- Closes the underside of a robot's cast base and keeps water from the motor and cables inside.
- Datum: the base's upright axis, x forward; heights from the face on which the base stands.
- Opening to cover, corners at (144, ±86), (82, ±147), (−82, ±147), (−137, ±93) and (−226, ±93) mm.
- Round it runs a flat seat, 11 mm above the standing face and 13.5 mm wide inside a raised edge. Behind x = −171 there is no raised edge: the seat ends with the casting, at y = ±105.8 and x = −245.
- The seat has M5 threads at (150, ±60), (60, ±153), (−60, ±153), (−160, ±99) and (−236, ±60).
- A rubber gasket, 0.8 mm when squeezed, lies between. Button heads stand 2.75 mm high. Nothing may pass the standing face.
- Protection IP67, coolant.
- Yearly need: 1,500.

Depth sets the thickness: 11 less 0.8 of gasket and 2.75 of screw head leaves 7.45 mm. I take 6.35 mm plate, which keeps the heads 1.1 mm inside the standing face. Thin sheet would also cover the hole, but the screws are up to 129 mm apart, and between them only the plate's stiffness squeezes the rubber.

The outline follows the seat 1.5 mm inside its raised edge, so a painted plate drops in without fitting. At the rear it ends at x = −245, flush with the casting. That makes it 401 mm long and 318 wide.

Ten plain 5.5 mm holes match the threads. With no bends, taps or countersinks, the laser finishes the piece in one cut from S235, and paint protects it from coolant.

The part in CadQuery (millimetres):

```python
"""Floor plate. Its underside is z = 0, which lies 3.85 mm above the base's standing face; x and y are the base's."""

import cadquery as cq


def both_sides(half):
    """An outline that is symmetric about v = 0, from its upper corners."""
    return half + [(u, -v, r) for u, v, r in reversed(half) if v]


CLEAR = 5.5  # M5
PANEL_X = -245
outer = both_sides([(156, 91, 10), (87, 159, 10), (-87, 159, 10), (-142, 105, 12), (PANEL_X, 105, 4)])
screws = [(x, y * side) for x, y in ((150, 60), (60, 153), (-60, 153), (-160, 99), (PANEL_X + 9, 60)) for side in (1, -1)]
PANEL_T = 6.35

plate = cq.Workplane("XY").polyline([(u, v) for u, v, r in outer]).close().extrude(PANEL_T)
for u, v, r in outer:
    plate = plate.edges("|Z").edges(cq.selectors.NearestToPointSelector((u, v, PANEL_T / 2))).fillet(r)

plate = plate.faces(">Z").workplane(origin=(0, 0, 0)).pushPoints(screws).hole(CLEAR)

result = plate
```
